Frame of a six-string bowed lyre: soundbox, arms, neck and head. Datum: front face z 0, tail end y 0, centre line x 0 (mm).

- String pull: 450 N, steady, 6 in front of the face at the head, 15 at y 314.
- Soundboard: 3 thick, y 0 to 314, flush.
- Fingerboard: centred on x 4, 38 wide at y 314, 28.5 at y 501, seated at z −2. Main nut behind it, 28.5 × 3.5, same depth.
- Two drone nuts: 6.5 × 3.5, x −36 and −23.5, from y 515.5, 5 deep.
- Six bought pegs: y 540, x −60.5 to 54.5, shank 8.6 at the face, taper 1:30, through a 9 wall. Drums 8 across, waisted to 6 from z −13 to −18, reach z −19.5; strings wind near z −14.5.
- End pin: 9 across, 18 long, x −5, z −22.
- Soundpost stands at z −43.
- Hand openings beside the neck: 55 × 150 or more.
- Case 250 wide. Indoors. 40 a year.

A steady 450 N in front of the face bends every joint it crosses, so I make the frame in one piece, from ash with the grain lengthwise. At 40 a year it is routed from the front, then from the back.

Arms 23.5 wide in a 215 frame leave openings of 61 and 69. The arms thin to 17 at the head, where the strings' lever is only 15. The cavity is 202 wide with its floor at −43, which leaves a back of up to 5. The tail wall is 18, the length of the pin's shank. The floor sweeps up toward the neck, so the wood thickens where neck and arms begin.

The head is 18 thick. A recess behind it leaves the 9 wall and gives the drums room. Four 2 mm string holes point straight at their drums. The drones lie too near their pegs, so their holes are steep and end in flares of radius 3. Bevelled mouths spare the strings a sharp edge.

The part in CadQuery (millimetres):

```python
"""Body. Box, arms, neck and head, with the grain lengthwise."""

from math import acos, cos, degrees, radians, sin, tan
import cadquery as cq

LENGTH, WIDTH, TAIL_WIDTH, TAIL_R = 570, 215, 220, 30
BOX_LENGTH, FLANK_R = 314, 3000
SHOULDER_Y, SHOULDER_R, CROWN_WIDTH, CROWN_R, OGEE_R = 558, 18.5, 187, 17, 9
FRONT_ROUND = 1.5
DEPTH, HEAD_DEPTH, ARCH, BACK_ROUND = 48, 18, 2, 3
BACK_LINE = [(-10, -DEPTH), (250, -DEPTH), (320, -27), (470, -HEAD_DEPTH), (LENGTH + 10, -HEAD_DEPTH)]
BACK_BLEND = 100
CAVITY_WIDTH, CAVITY_R, TAIL_WALL, FLOOR = 202, 20, 18, -43
RAMP_Y, RAMP_R, RAMP_ANGLE, COVE_R = 235, 80, 70, 6  # the floor sweeps up to the neck
WINDOW_X, WINDOW_Y, WINDOW_R = 84, BOX_LENGTH - 0.5, 9
LEFT_SPRING, LEFT_ARCS = 487.5, [((-66.5, 495), 17), ((-45, 504.5), 15), ((-29, 507), 12)]
RIGHT_SPRING, RIGHT_ARCS = 496, [((76, 501), 12)]
NECK_SPRING = 495.5  # where the last arc runs into the neck
CORNER_R = 3.5  # the other inside corners
NECK_X, NUT_Y, NUT_WIDTH = 4, 501, 28.5
BOARD_END_Y = 249
BOARD_END_WIDTH = 41
BED = 2  # fingerboard and main nut are let in so deep
NECK_AXIS_Z, NECK_R_AT_HEEL, NECK_R_AT_NUT, NECK_FLARE_R = -1.5, 20.5, 15, 20
HEEL_Y, THROAT_Y = 320, 498
TOP_THICK = 3
NUT_THICK = 3.5
DRONE_NUT_WIDTH, DRONE_X, DRONE_Y = 6.5, (-36, -23.5), 515.5
DRONE_BED = 5  # depth of a drone nut's mortise
TAIL_X = -5
FIT_R = 1  # corners of the pieces that are let in
GLUE_GAP = 0.1
PEG_X = -3
PEG_Y = 540
PEG_PITCH = 23
SOCKET_D = 8.6
PEG_TAPER = 1 / 30
WAIST_D = 6
WAIST_Z = -13
PEG_WALL, RECESS_Y, RECESS_WIDTH = 9, 544, 26  # the drums stand in a recess behind the head
PEGS = [cq.Vector(PEG_X + (i - 2.5) * PEG_PITCH, PEG_Y) for i in range(6)]
HEAD_HOLE_D, MOUTHS = 2, [cq.Vector(x, y) for x, y in ((-36.5, 529), (-23.5, 529), *[(x, 510.5) for x in (-7, 0, 7, 14)])]
MOUTH_WIDTH, MOUTH_DEPTH = 2.6, 0.8  # a bevel on the rim that the string bears on
HANDS = (1, 1, 1, -1, -1, -1)  # three strings wind each way, as on a violin
BAY_ENDS, BAY_ASIDE, BAY_WIDTH, BAY_Z = (28.5, 34), 1, 6, -6  # the longest hole ends in a bay of the recess, within the drill's reach
DRONE_LEAN, DRONE_BEARINGS = 30, (70, 40)  # off square to the face, and so far to the left of the grain
FLARE_R, LAND_D, LAND_BLEND = 3, 9, 8.5  # the lands stand out from the wall of the recess
LEDGE_Z, LEDGE_WIDTH = WAIST_Z, 12  # they are cut down level with the foot of the drum's flank
PIN_Z = -22
PIN_D = 9
STRINGS = {"G3": (0.8, "silver on nylon", 50), "G4": (0.65, "aluminium on nylon", 60), "C5": (0.28, "plain steel", 62),
           "C4": (0.75, "silver on nylon", 60), "D4": (0.7, "silver on nylon", 60), "D5": (0.25, "plain steel", 66)}
GAUGES = [d for d, _, _ in STRINGS.values()]
WINDING_Z = -14.5
DOWN = cq.Vector(0, 0, -1)


def neck_half(y):
    """Half the width of neck and fingerboard at y."""
    return (NUT_WIDTH + (BOARD_END_WIDTH - NUT_WIDTH) * (NUT_Y - y) / (NUT_Y - BOARD_END_Y)) / 2


def turned(v, angle):
    """The vector turned to the left in plan, by degrees."""
    a = radians(angle)
    return cq.Vector(v.x * cos(a) - v.y * sin(a), v.x * sin(a) + v.y * cos(a), v.z)


def flare_at(i):
    """The middle of a drone hole's flare, in plan: its rounding runs smoothly into the side that the string bears on."""
    lean, r = radians(DRONE_LEAN), HEAD_HOLE_D / 2
    crest = -LEDGE_Z * tan(lean) + r / cos(lean) + FLARE_R * tan(radians(90 - DRONE_LEAN) / 2)
    return MOUTHS[i] + turned(cq.Vector(0, round(crest - FLARE_R - r, 1)), DRONE_BEARINGS[i])


def on_drum(i):
    """Where a string runs on to its drum."""
    start, z = (flare_at(i), LEDGE_Z - GAUGES[i]) if i < 2 else (MOUTHS[i], WINDING_Z)
    reach, coil = start - PEGS[i], (WAIST_D + GAUGES[i]) / 2 + 0.1
    return PEGS[i] + turned(reach.normalized() * coil, HANDS[i] * degrees(acos(coil / reach.Length))) + cq.Vector(0, 0, z)


def head_hole(i):
    """Axis of a string hole, from its mouth toward the drum, as (mouth, direction)."""
    if i < 2:
        lean = radians(DRONE_LEAN)
        return MOUTHS[i], turned(cq.Vector(0, sin(lean), -cos(lean)), DRONE_BEARINGS[i])
    return MOUTHS[i], (on_drum(i) - MOUTHS[i]).normalized()


def mouth_line(i):
    """Along a slanted hole's mouth, from its middle to its far lip."""
    mouth, direction = head_hole(i)
    ahead = cq.Vector(direction.x, direction.y).normalized()
    return mouth, mouth + ahead * (HEAD_HOLE_D / 2 / -direction.z - HEAD_HOLE_D / 4)


def bay_ends():
    """In plan: so far along the last string's hole, and a little aside from the window."""
    mouth, direction = head_hole(5)
    return [cq.Vector(p.x, p.y + BAY_ASIDE) for p in (mouth + direction * along for along in BAY_ENDS)]


def slot(start, end, width, z=0):
    """A slot round two centres, drawn at height z and facing down."""
    along = end - start
    middle = (start + end) * 0.5 + cq.Vector(0, 0, z)
    return cq.Workplane(cq.Plane(origin=middle, xDir=along, normal=DOWN)).slot2D(along.Length + width, width)


def outline():
    right = [(TAIL_WIDTH / 2, 0), (WIDTH / 2, BOX_LENGTH), (WIDTH / 2, SHOULDER_Y)]
    corners = right + [(-x, y) for x, y in reversed(right)]
    plan = cq.Sketch().polygon([*corners, corners[0]])
    for y, radius in ((0, TAIL_R), (BOX_LENGTH, FLANK_R), (SHOULDER_Y, SHOULDER_R)):
        at_y = cq.selectors.BoxSelector((-WIDTH, y - 0.01, -1), (WIDTH, y + 0.01, 1))
        plan = plan.reset().vertices(at_y).fillet(radius)
    crown = (
        cq.Sketch()
        .push([(0, LENGTH - 2 * CROWN_R)])
        .rect(CROWN_WIDTH, 4 * CROWN_R)
        .reset()
        .vertices()
        .fillet(CROWN_R)
        .reset()
    )
    ogees = cq.selectors.BoxSelector((-WIDTH, SHOULDER_Y - 2, -1), (WIDTH, SHOULDER_Y, 1))
    return plan.reset().face(crown).clean().reset().vertices(ogees).fillet(OGEE_R).reset()


def window(side):
    """The left (-1) or right (1) window."""
    spring, arcs = (LEFT_SPRING, LEFT_ARCS) if side < 0 else (RIGHT_SPRING, RIGHT_ARCS)
    heel, nut = [(NECK_X + side * neck_half(y), y) for y in (WINDOW_Y, NECK_SPRING)]
    foot, top = (side * WINDOW_X, WINDOW_Y), (side * WINDOW_X, spring)
    cusps = [cusp for cusp, _ in arcs]
    line = cq.Workplane().moveTo(*foot).lineTo(*heel).lineTo(*nut).tangentArcPoint(cusps[-1], relative=False)
    for end, (_, radius) in reversed(list(zip([top, *cusps], arcs))):
        line = line.radiusArc(end, side * radius)
    plan = cq.Sketch().face(line.close().val())
    for corner, radius in ((foot, WINDOW_R), (heel, CORNER_R), (top, CORNER_R)):
        plan = plan.reset().vertices(cq.selectors.NearestToPointSelector((*corner, 0))).fillet(radius)
    return plan.reset()


def back_line():
    """The middle of the back, from tail to head."""
    return cq.Wire.makePolygon([cq.Vector(0, y, z) for y, z in BACK_LINE]).fillet(BACK_BLEND)


def arched_back():
    """All that lies in front of the back, which is arched across."""
    half = TAIL_WIDTH / 2 + 10
    return (
        cq.Workplane("XZ", origin=(0, BACK_LINE[0][0], 0))
        .moveTo(-half, ARCH - DEPTH)
        .threePointArc((0, -DEPTH), (half, ARCH - DEPTH))
        .lineTo(half, ARCH + 5)
        .lineTo(-half, ARCH + 5)
        .close()
        .sweep(back_line(), transition="transformed")
    )


def neck_waste():
    """What is carved away round the neck, as (radius, y) about the neck's axis."""
    outer = NECK_R_AT_HEEL + NECK_FLARE_R + 1
    corners = [(NECK_R_AT_HEEL, HEEL_Y), (outer, HEEL_Y), (outer, THROAT_Y), (NECK_R_AT_NUT, THROAT_Y)]
    return cq.Sketch().polygon([*corners, corners[0]]).vertices("not >X").fillet(NECK_FLARE_R).reset()


def cavity():
    """The floor runs from the tail wall up the ramp."""
    ramp = radians(RAMP_ANGLE)
    run, rise = RAMP_R * sin(ramp), RAMP_R * (1 - cos(ramp))
    return (
        cq.Workplane("YZ", origin=(-CAVITY_WIDTH / 2, 0, 0))
        .moveTo(TAIL_WALL, FLOOR)
        .lineTo(RAMP_Y, FLOOR)
        .tangentArcPoint((run, rise))
        .lineTo(TAIL_WALL, FLOOR + rise)
        .close()
        .extrude(CAVITY_WIDTH)
        .edges("|Z")
        .fillet(CAVITY_R)
        .faces("<Z")
        .edges("|Y")
        .fillet(COVE_R)
    )


def mortises():
    """For the main nut and the two drone nuts."""
    nuts = [(NECK_X, NUT_Y, NUT_WIDTH, BED), *((x, DRONE_Y, DRONE_NUT_WIDTH, DRONE_BED) for x in DRONE_X)]
    return [
        cq.Workplane(origin=(x, y + NUT_THICK / 2, 0))
        .rect(width + 2 * GLUE_GAP, NUT_THICK + 2 * GLUE_GAP)
        .extrude(-depth)
        .edges("|Z")
        .fillet(FIT_R + GLUE_GAP)
        for x, y, width, depth in nuts
    ]


def recess():
    lands = (
        cq.Workplane(origin=(0, 0, -PEG_WALL))
        .pushPoints([cq.Location(flare_at(i), cq.Vector(0, 0, 1), -90) for i in range(2)])
        .circle(LAND_D / 2)
        .extrude(-HEAD_DEPTH)
    )
    return (
        cq.Workplane(origin=(PEG_X, RECESS_Y, -PEG_WALL))
        .slot2D(5 * PEG_PITCH + RECESS_WIDTH, RECESS_WIDTH)
        .extrude(-HEAD_DEPTH)
        .cut(lands)
        .faces(">Z")
        .wires()
        .toPending()
        .offset2D(-LAND_BLEND)  # in and out again, which blends the lands into the wall
        .offset2D(LAND_BLEND)
        .extrude(-HEAD_DEPTH, combine=False)
    )


def flare(at):
    """A flare, from the ledge into the hole."""
    crest = HEAD_HOLE_D / 2 + FLARE_R
    return (
        cq.Workplane("XZ", origin=(at.x, at.y, LEDGE_Z))
        .moveTo(0, 0)
        .lineTo(crest, 0)
        .radiusArc((HEAD_HOLE_D / 2, FLARE_R), FLARE_R)
        .lineTo(0, FLARE_R)
        .close()
        .revolve(360, (0, 0, 0), (0, 1, 0))
    )


# the blank is two boards glued edge to edge, drawn as one
body = cq.Workplane().placeSketch(outline()).extrude(-DEPTH - 1)
for side in (-1, 1):
    body = body.cut(cq.Workplane().placeSketch(window(side)).extrude(-DEPTH - 1))
body = body.intersect(arched_back())
body = (
    body.faces()
    .filter(lambda f: abs(f.normalAt().z) < 0.01)
    .edges()
    .filter(lambda e: e.BoundingBox().zmax < -1)
    .fillet(BACK_ROUND)
)
body = body.faces(">Z").edges().fillet(FRONT_ROUND)
body = body.cut(
    cq.Workplane(origin=(NECK_X, 0, NECK_AXIS_Z)).placeSketch(neck_waste()).revolve(180, (0, 0, 0), (0, 1, 0))
)
body = body.cut(cavity())

# the rebate for the soundboard
body = body.cut(cq.Workplane().rect(TAIL_WIDTH + 10, 2 * BOX_LENGTH).extrude(-TOP_THICK))

# the bed for the fingerboard
body = body.cut(
    cq.Workplane(origin=(NECK_X, WINDOW_Y, -BED))
    .box(BOARD_END_WIDTH + 2 * CORNER_R, NUT_Y - WINDOW_Y, BED, centered=(True, False, False))
)
for mortise in mortises():
    body = body.cut(mortise)

body = body.cut(recess())
flares = [flare_at(0), flare_at(1)]
for (start, end), width, z in ((flares, LEDGE_WIDTH, LEDGE_Z), (bay_ends(), BAY_WIDTH, BAY_Z)):
    body = body.cut(slot(start, end, width, z).extrude(HEAD_DEPTH))
for at in flares:
    body = body.cut(flare(at))

for peg in PEGS:
    body = body.cut(cq.Solid.makeCone(SOCKET_D / 2, (SOCKET_D - DEPTH * PEG_TAPER) / 2, DEPTH, peg, DOWN))
for i in range(6):
    mouth, direction = head_hole(i)
    reach = (on_drum(i) - mouth).Length
    body = body.cut(cq.Solid.makeCylinder(HEAD_HOLE_D / 2, 2 * reach, mouth - direction * reach, direction))

# the drones' mouths are round, the others long
for mouth in MOUTHS[:2]:
    body = body.cut(cq.Solid.makeCone(MOUTH_WIDTH / 2, MOUTH_WIDTH / 2 - MOUTH_DEPTH, MOUTH_DEPTH, mouth, DOWN))
for i in range(2, 6):
    body = body.cut(slot(*mouth_line(i), MOUTH_WIDTH).extrude(MOUTH_DEPTH, taper=45))

body = body.cut(cq.Workplane("XZ", origin=(TAIL_X, 0, PIN_Z)).circle(PIN_D / 2).extrude(-(TAIL_WALL + 1)))

result = body
```
